A press beam needs local help under its roof. The beam is a box held down at 255 mm either side of its middle and pushed up at the middle with 107 kN. The moment is 13.6 kNm there and falls evenly to zero at the hold-downs, and the roof is in tension. As it stands, the roof would see 395 MPa at the middle, and its S355 yields at 355. Get it below 250.

The roof plate is 60 wide and 5 thick, with side walls at both edges, 80 high, 4 thick and flush with its top. The floor, flush with their bottom, is 60 wide and 6 thick, and a plate 80 wide and 5 thick is welded under it, out to 125 mm either side of the middle. A cross stiffener at the middle comes up to 19 mm below the roof's underside. Openings in the floor show the roof from 180 to 220 mm either side of the middle, and we want to inspect weld ends there. The load comes on about 20 times a day for ten years. Every gram counts, as people carry the press. Yearly need: 3,000.

Only the middle is short of steel, so the rib follows the moment. It is a flat S355 plate 12 mm thick, 48 wide at the middle, 8 wide at 105 mm out and 6 wide at its ends. It weighs about 0.7 kg.

At the middle it brings the roof down to about 227 MPa. The 48 width leaves 6 mm each side for the weld bead, and the 12 thickness leaves 7 mm over the stiffener.

The ends matter for fatigue, since a weld that stops at high stress cracks first. At 380 long, the rib ends 190 mm out. The moment there is 65/255 of its peak, about a quarter, and the weld ends can be seen through the floor openings. Cutting from plate gives the taper at no extra step.

The model, in OpenSCAD:

```openscad
// Beam rib. Welded under the top flange before the box is closed; it tapers with the bending moment, and its tails end where that is small

$fn = 96;

beam_rib_l = 380;
beam_rib_t = 12;
beam_rib_widths = [[10, 48], [105, 8], [beam_rib_l / 2, 6]];  // at each distance from the middle
tip_r = 2;

// The deep middle, down to where the tails begin.
module middle() {
    root = beam_rib_widths[0];
    knee = beam_rib_widths[1];
    polygon([
        [root[0], -root[1] / 2], [knee[0], -knee[1] / 2],
        [knee[0], knee[1] / 2], [root[0], root[1] / 2],
        [-root[0], root[1] / 2], [-knee[0], knee[1] / 2],
        [-knee[0], -knee[1] / 2], [-root[0], -root[1] / 2]
    ]);
}

// Both slender tails in one strip, with rounded corners at the tips.
module tails() {
    knee = beam_rib_widths[1];
    tip = beam_rib_widths[2];
    slope = (knee[1] - tip[1]) / 2 / (tip[0] - knee[0]);
    // centre of a corner arc, tangent to the end and to the sloping edge
    x = tip[0] - tip_r;
    y = tip[1] / 2 + slope * tip_r - tip_r * sqrt(1 + slope * slope);
    hull() {
        square([2 * knee[0], knee[1]], center = true);
        for (sx = [-1, 1], sy = [-1, 1])
            translate([sx * x, sy * y]) circle(r = tip_r);
    }
}

linear_extrude(height = beam_rib_t)
    union() {
        middle();
        tails();
    }
```
